Two gearmotors lie side by side in a robot's sealed bay. This part joins them to the bearing block of their pinions, and the whole unit is lowered in from above. The datum is midway between the motor axes, on the motors' front face.

- Motors: axes 18 mm left and right, body 32 mm across, centring spigot 19 x 2 mm, four M3 threads 5 mm deep on a 26 mm circle at 45 degrees, shaft 8 x 28 mm.
- Block: 83 mm wide, from 22 mm below the axes to 18 mm above. It has M5 threads 12 mm above and below the datum, and 4 mm dowels 37 mm to each side.
- The pinions' keyed bores start 2 mm inside the block and need 18 mm of shaft.
- The bay is 84 mm wide. Nothing may stand out toward the block.
- Torque: 5.7 N m peak per motor.
- 100 a year, in dry gas.

A flat plate does this job, milled from aluminium 6061-T6. It is 7 mm thick. With the 2 mm gap ahead of the pinion bore, that leaves 28 − 7 − 2 = 19 mm of shaft in the pinion.

Recesses 19 mm wide and 2.5 mm deep centre the motors, and 12 mm holes clear their shafts. The M3 screws enter from the block side. Their heads sink 3.2 mm, so they lie below the face, and 3.8 mm of plate stays under them. At peak torque each of the four carries 5.7 N m / 13 mm / 4 = 110 N.

The M5 screws enter from the motor side, where their heads fit between the two round bodies. The dowel holes at the far ends fix the plate's angle.

The plate is 83 mm wide, 0.5 mm clear of each bay wall. Its foot stops 1 mm above the block's, so only the block sets the height.

The model, in build123d:

```python
"""Motor bulkhead. y is up from the motor axes, z runs from the motors' front face toward the block."""

from math import cos, radians, sin
from build123d import *

FREE = {2: 2.4, 2.5: 2.9, 3: 3.4, 4: 4.5, 5: 5.5, 6: 6.6}  # ISO 273 clearance holes
EDGE = 0.3  # broken edge
PIN_NIP = 0.02
BAY_W = 84
MOTOR_X = 18
MOTOR_PILOT = 19
MOTOR_PCD = 26
BULKHEAD_T = 7
BULKHEAD_GRIP = 3.8
BULKHEAD_SCREW_UP = 12
BULKHEAD_DOWEL = (4, 12)
BLOCK_W = BAY_W - 1
BLOCK_UP = 18
BLOCK_DOWN = 22
BLOCK_SCREW_X = 37
SIDES = (1, -1)


def outline(plane, corners):
    """A closed outline. A third value at a corner is its chamfer, or, if negative, its radius."""
    with BuildSketch(plane) as sketch:
        area = sum(a[0] * b[1] - a[1] * b[0] for a, b in zip(corners, corners[1:] + corners[:1]))
        Polygon(*[c[:2] for c in corners][::1 if area > 0 else -1], align=None)
        for u, v, size in (c for c in corners if len(c) == 3):
            corner = sketch.vertices().sort_by_distance((u, v, 0))[0]
            chamfer(corner, size) if size > 0 else fillet(corner, -size)
    return sketch.sketch


def half_section(corners):
    """The section of a turned piece, from (diameter, z) corners."""
    return outline(Plane.XZ, [(c[0] / 2, *c[1:]) for c in corners])


def holes(places, *steps, lead=0):
    """Stepped holes, (diameter, depth) from the mouth inward, down the -z of each place."""
    corners, top = [(0, 0)], 0
    for d, depth in steps:
        corners += [(d + 2 * lead, 0), (d, -lead)] if lead and not top else [(d, -top)]
        corners, top = corners + [(d, -depth)], depth
    tool = Solid.revolve(half_section(corners + [(0, -top)]).face(), 360, Axis.Z)
    add([tool.moved(place) for place in places], mode=Mode.SUBTRACT)


def ring_of(count, pcd, z=0, start=0):
    return [Pos(pcd / 2 * cos(a), pcd / 2 * sin(a), z) for a in (radians(start + k * 360 / count) for k in range(count))]


def turned_over(places):
    return [place * FLIP for place in places]


FLIP = Rot(180, 0, 0)
MOTOR_SEATS = [Pos(s * MOTOR_X, 0) for s in SIDES]
BULKHEAD_SCREWS, BULKHEAD_DOWELS = [Pos(0, s * BULKHEAD_SCREW_UP) * FLIP for s in SIDES], [Pos(s * BLOCK_SCREW_X, 0) * FLIP for s in SIDES]

half, foot = BLOCK_W / 2, 1 - BLOCK_DOWN
with BuildPart() as plate:
    extrude(outline(Plane.XY, [(-half, foot, 2), (half, foot, 2), (half, BLOCK_UP, 2), (-half, BLOCK_UP, 2)]), BULKHEAD_T)
    holes(turned_over(MOTOR_SEATS), (MOTOR_PILOT, 2.5), (12, BULKHEAD_T), lead=EDGE)
    holes([m * p for m in MOTOR_SEATS for p in ring_of(4, MOTOR_PCD, BULKHEAD_T, 45)], (6, BULKHEAD_T - BULKHEAD_GRIP), (FREE[3], BULKHEAD_T))
    holes(BULKHEAD_SCREWS, (FREE[5], BULKHEAD_T))
    holes(BULKHEAD_DOWELS, (BULKHEAD_DOWEL[0] + PIN_NIP, BULKHEAD_T))

result = plate.part
```
